Under the turning deck of a robot hangs a peg that ends the first axis's travel. It sits upright in a cast boss, 60 mm wide and 73 high, that opens on the deck's underside; measure from that face. An M8 × 45 screw comes in from the side, 45 mm above the face, with its head bearing 46 mm from the peg's axis.

The peg travels on a radius of 235 mm. It meets a steel lever that lies 42 to 62 mm below the face. Fixed parts limit it to 255 mm from the turning axis and 106 mm below the face. The drive's peak pushes it with 32 kN along its path, about 36 kN in all because the lever stands at a slant. In a runaway, about 3 kJ must be taken up without harm to the boss, and the peg is then changed on site. 300 a year.

The peg must hold the drive but give way before the casting does, so it has to be tough and not hard. I turn it from normalised C45 and leave it unhardened.

At Ø36 the push of 36 kN, 52 mm below the face, bends it with 1,870 N m. That is about 410 MPa at the surface, above the roughly 305 MPa yield, so a full push can leave a slight set. The whole section yields only at 305 × 36³ / 6 / 52 = 46 kN. Beyond that it folds and takes up the energy; how much is to be tested.

It is 134 mm long: 60 mm sits in a close bore and 74 hangs below, past the lever's full height. Both ends are chamfered for fitting. One M8 cross thread, 21 mm deep, keeps it from dropping, and a fitter frees the peg with that single screw. The bore takes the blow; but the screw lies along the peg's path, so a push toward its head also stretches it a little, until the peg has rocked through its play.

The part in CadQuery (millimetres):

```python
"""Stop peg, drawn upside down: z = 0 is the boss's open face, and the end that hangs below it lies at +z. Unhardened, in a bored seat."""

import cadquery as cq

PLAY = 0.03  # off the diameter of a pilot
PITCH = {3: 0.5, 4: 0.7, 5: 0.8, 6: 1, 8: 1.25, 10: 1.5, 12: 1.75, 16: 2}
CORE = {3: 2.5, 4: 3.3, 5: 4.2, 6: 5, 8: 6.8, 10: 8.5, 12: 10.2, 16: 14}


def pilot(d):
    """Radius of a ground h7 pilot that slides into an H7 seat of this diameter."""
    return (d - PLAY) / 2


def tapped_hole(on, d, depth):
    """Cutter for a tapped hole that runs from the origin of the plane along its y; d is the thread."""
    core, deep = CORE[d], depth + 2 * PITCH[d]
    return (
        cq.Workplane(on)
        .polyline([(0, 0), (d / 2, 0), (d / 2, depth), (core / 2, depth), (core / 2, deep), (0, deep + 0.3 * core)])
        .close()
        .revolve(360, (0, 0), (0, 1))
    )


PEG_D = 36
PEG_L = 74
PEG_SUNK = 60
PEG_PIN = 45
PEG_PROFILE = [(0, -PEG_SUNK), (PEG_D / 2 - 1.5, -PEG_SUNK), (pilot(PEG_D), 1.5 - PEG_SUNK), (pilot(PEG_D), PEG_L - 1.5), (PEG_D / 2 - 1.5, PEG_L), (0, PEG_L)]

peg = cq.Workplane("XZ").polyline(PEG_PROFILE).close().revolve(360, (0, 0), (0, 1))

# cross thread
peg = peg.cut(tapped_hole(cq.Plane.named("XY", (0, -PEG_D / 2, -PEG_PIN)), 8, 21))

result = peg
```
